Design the tyre for a robot car of at most 800 g that runs indoors on smooth floors and desks.

- It fits front and rear rims alike: seat 50 mm in diameter, flanges 53 mm in diameter and 1.3 mm wide, 26 mm wide over both flanges.
- Outer diameter 67 mm, which sets the car's height and speed. No wider than the rim.
- Each tyre carries about 2 N. The driven pair pushes with up to 0.8 N each on a ramp.
- Pupils fit it by hand, without glue, and it must not creep off sideways.
- It should be light, because there are four on each car: 12,000 a year.
- It should look like a road tyre.

Natural rubber grips smooth floors and stretches well, which fitting by hand needs. The beads are moulded 0.55 mm under the seat's radius, about 2 %, so the tyre holds itself on. To get there it must pass the 53 mm flange, a stretch of about 8 %. Once seated, each bead sits inside its flange, with a lip over the flange's edge, so it cannot walk sideways.

A solid ring would be heavy, and 2 N needs no such thickness. The tyre is hollow, with a wall of 2.7 mm at the tread and sides, open towards the rim.

The tread has five grooves round it and 44 across, each 0.7 mm wide and 0.6 mm deep, so 2.1 mm of rubber remains under them. The middle groove lies where the two outer mould halves part, which hides the line. A core forms the hollow, and the cured tyre is stretched off it.

The part in FreeCAD (millimetres):

```python
"""Tyre."""

import math

import FreeCAD as App
import Part
from FreeCAD import Vector

TYRE_R, WHEEL_W = 33.5, 26
TYRE_WALL, TREAD_DEPTH, GROOVE_W, TREAD_BLOCKS = 2.4, 0.6, 0.7, 44
TREAD_GROOVES = (-7.3, -3.2, 0, 3.2, 7.3)
TYRE_CROWN, SHOULDER_R = 0.7, 3.6
TYRE_STRETCH = 0.55  # beads and lips are moulded 2 % under the rim's size
RIM_R = 26.5
SEAT_R = 25
FLANGE_W = 1.3

ORIGIN, AXIS = Vector(0, 0, 0), Vector(0, 0, 1)


def tyre_section(inset):
    """The tyre's cross-section, solid, that far inside its tread."""
    bead, half = SEAT_R - TYRE_STRETCH, WHEEL_W / 2 - inset
    shoulder = SHOULDER_R - inset
    crown_r = (half**2 + TYRE_CROWN**2) / (2 * TYRE_CROWN)
    crown_centre = Vector(TYRE_R - inset - crown_r, 0, WHEEL_W / 2)

    # the shoulder's arc touches both the side and the crown
    reach = math.sqrt((crown_r - shoulder) ** 2 - (half - shoulder) ** 2)
    centre = crown_centre + Vector(reach, 0, shoulder - half)
    outward = (centre - crown_centre).normalize()
    between = (outward + Vector(0, 0, -1)).normalize()

    low = [
        Vector(bead - 1, 0, inset),
        Vector(centre.x, 0, inset),
        centre + between * shoulder,
        crown_centre + outward * crown_r,
    ]
    high = [Vector(p.x, 0, WHEEL_W - p.z) for p in low]
    edges = [
        Part.LineSegment(low[0], low[1]),
        Part.Arc(low[1], low[2], low[3]),
        Part.Arc(low[3], Vector(TYRE_R - inset, 0, WHEEL_W / 2), high[3]),
        Part.Arc(high[3], high[2], high[1]),
        Part.LineSegment(high[1], high[0]),
        Part.LineSegment(high[0], low[0]),
    ]
    return Part.Face(Part.Wire([e.toShape() for e in edges]))


def rim_outside():
    """The seat between the two flanges, from the inner face outward; the flanks lean, for the slides of the rim's own mould."""
    return [(RIM_R, 0), (RIM_R, FLANGE_W - 0.2), (SEAT_R, FLANGE_W), (SEAT_R, WHEEL_W - FLANGE_W), (RIM_R, WHEEL_W - FLANGE_W + 0.2), (RIM_R, WHEEL_W)]


def tyre_hollow():
    return tyre_section(TYRE_WALL + TREAD_DEPTH / 2).revolve(ORIGIN, AXIS, 360)


def ring_groove(z):
    """A groove around the tread, centred at that height."""
    outer = Part.makeCylinder(TYRE_R + SHOULDER_R / 2, GROOVE_W, Vector(0, 0, z - GROOVE_W / 2))
    inner = Part.makeCylinder(TYRE_R - SHOULDER_R / 2, GROOVE_W, Vector(0, 0, z - GROOVE_W / 2))
    return outer.cut(inner)


seat = [(r - TYRE_STRETCH, z) for r, z in rim_outside()]
groove = Part.makeBox(2 * SHOULDER_R, GROOVE_W, WHEEL_W + 2, Vector(TYRE_R - SHOULDER_R, -GROOVE_W / 2, -1))

tyre = tyre_section(0).revolve(ORIGIN, AXIS, 360)
tyre = tyre.cut([ring_groove(WHEEL_W / 2 + z) for z in TREAD_GROOVES])
tyre = tyre.cut([groove.rotated(ORIGIN, AXIS, i * 360 / TREAD_BLOCKS) for i in range(TREAD_BLOCKS)])

# the carcass, which floors the grooves; its seam lies under a tread block
carcass = tyre_section(TREAD_DEPTH).revolve(ORIGIN, AXIS, 360)
carcass.rotate(ORIGIN, AXIS, 180 / TREAD_BLOCKS)
tyre = tyre.fuse(carcass).removeSplitter()

points = [Vector(r, 0, z) for r, z in [(0, 0), *seat, (0, WHEEL_W), (0, 0)]]
tyre = tyre.cut(Part.Face(Part.makePolygon(points)).revolve(ORIGIN, AXIS, 360))
tyre = tyre.cut(tyre_hollow())

result = tyre
Part.show(result)
```
